The reducer that rolls a robot's forearm sits in the nose of the elbow. Its screws can only be driven from behind, where the closed elbow leaves no room, so it needs a carrier that is loaded on the bench and fitted from the front. Datum: the roll axis and the nose's front face; mm, measured backward.

- Reducer: flange 80 across, front face at 18, 12 clearance holes for M3 on 74. In front of it turns an output 64 across.
- Nose: bore 84 H7, 21.5 deep. At its mouth a recess 5.5 deep, 105 high and 75 wide, with eight M3 threads on 94, at 50, 76, 104 and 130° above and below.
- Through each side flat, 46 from the axis, come three M3 screws, at 7.5, 11.5 and 7.5, 14 apart.
- The forearm turns 1.5 in front of the nose; nothing may stand out.
- Loads: 54 N m about the axis, 82 N m bending.
- Yearly: 40.

The ring is turned from 6061-T6, because the fit in the nose and the reducer's seat must share one axis. The flange's flats and the holes follow on the mill.

It is 21 mm long. A 3 mm skirt slips round the reducer's flange, and the step in front of it takes the twelve M3 screws in 7 mm of thread. The bore is 65 mm, half a millimetre clear of the turning output all round.

At the front a flange fills the recess: 104 mm high, trimmed to 74 mm wide and 5.5 mm thick. It carries the load. Bending in the worst direction puts about 630 N on one of its eight M3 screws. At 2 kN preload they hold 8 × 2,000 × 0.15 × 0.047 = 113 N m by friction, twice the roll torque. Their heads are sunk 3.2 mm, just below the nose's face.

Six cross threads in the 9.5 mm wall take the screws from the side flats, which fix the ring's angle.

The part in CadQuery (millimetres):

```python
"""J4 ring, about the forearm's roll axis, J4. Drawn along Z from its back end, front up: the nose's front face is at Z = 21."""

import math
import cadquery as cq

J4_SEAM = 95  # the nose's front face, forward of the elbow's own axis
PITCH = {3: 0.5, 4: 0.7, 5: 0.8}
CLEARANCE = {3: 3.4, 4: 4.5, 5: 5.5}
COUNTERBORE = {3: 6, 4: 8, 5: 9.5}
SUNK_M3 = 3.2  # a cap head just under the face
LEAD_IN = 0.5
SLIP = 0.04  # off a made spigot
SHALLOW_R = 5.5
REDUCER = {
    17: dict(d=80, flange=14, circle=74, holes=12, screw=3, inner_d=64),
}
HALF = 46
J4_BACK = 63
J4_BORE = 84
J4_RING_SKIRT = 3
J4_RING_AT = J4_BACK + REDUCER[17]["flange"] - J4_RING_SKIRT
J4_FLANGE_R, J4_FLANGE_W, J4_FLANGE_T, J4_FLANGE_CIRCLE, J4_FLANGE_ANGLES = 52, 74, 5.5, 94, (50, 76, 104, 130)  # of the ring, sunk in the nose
CROSS_SCREWS = ((7.5, -14), (11.5, 0), (7.5, 14))  # behind the nose's front face, and up or down from the roll axis


def polar(radius, angle):
    return radius * math.cos(math.radians(angle)), radius * math.sin(math.radians(angle))


J4_FLANGE_SCREWS = [polar(J4_FLANGE_CIRCLE / 2, side * angle) for side in (1, -1) for angle in J4_FLANGE_ANGLES]

unit = REDUCER[17]
screw = unit["screw"]
length = J4_SEAM - J4_RING_AT
outer, inner = (J4_BORE - SLIP) / 2, unit["inner_d"] / 2 + 0.5

# The flange, flat on two sides
flange = (
    cq.Workplane("XY", origin=(0, 0, length - J4_FLANGE_T))
    .circle(J4_FLANGE_R)
    .extrude(J4_FLANGE_T)
    .intersect(cq.Workplane("XY").box(J4_FLANGE_W, 4 * J4_FLANGE_R, 4 * length))
    .edges("|Z")
    .fillet(SHALLOW_R)
    .cut(cq.Workplane("XY").circle(inner).extrude(2 * length))
)

# The turned spigot, with a skirt around the reducer
ring = (
    cq.Workplane("XZ")
    .polyline([
        (unit["d"] / 2 + LEAD_IN, 0),
        (outer - LEAD_IN, 0),
        (outer, LEAD_IN),
        (outer, length - J4_FLANGE_T),
        (inner, length - J4_FLANGE_T),
        (inner, J4_RING_SKIRT),
        (unit["d"] / 2, J4_RING_SKIRT),
        (unit["d"] / 2, LEAD_IN),
    ])
    .close()
    .revolve(360, (0, 0), (0, 1))
    .union(flange)
)

# Counterbored screw holes in the flange
ring = (
    ring.faces(">Z")
    .workplane(origin=(0, 0, length))
    .pushPoints(J4_FLANGE_SCREWS)
    .cboreHole(CLEARANCE[screw], COUNTERBORE[screw], SUNK_M3, depth=J4_FLANGE_T)
)

# Tapped holes for the reducer, each with its pilot
reducer_holes = cq.Workplane("XY", origin=(0, 0, J4_RING_SKIRT)).polarArray(
    unit["circle"] / 2, 180 / unit["holes"], 360, unit["holes"]
)
threads = reducer_holes.circle(screw / 2).extrude(7)
pilots = reducer_holes.circle((screw - PITCH[screw]) / 2).extrude(7 + 3 * PITCH[screw], combine=False)
ring = ring.cut(threads).cut(pilots)

# The three screws on each flat beside the J4 seam
cross_screws = (
    cq.Workplane("YZ")
    .pushPoints([(y, length - x) for x, y in CROSS_SCREWS])
    .circle(screw / 2)
    .extrude(HALF, both=True)
)
result = ring.cut(cross_screws)
```
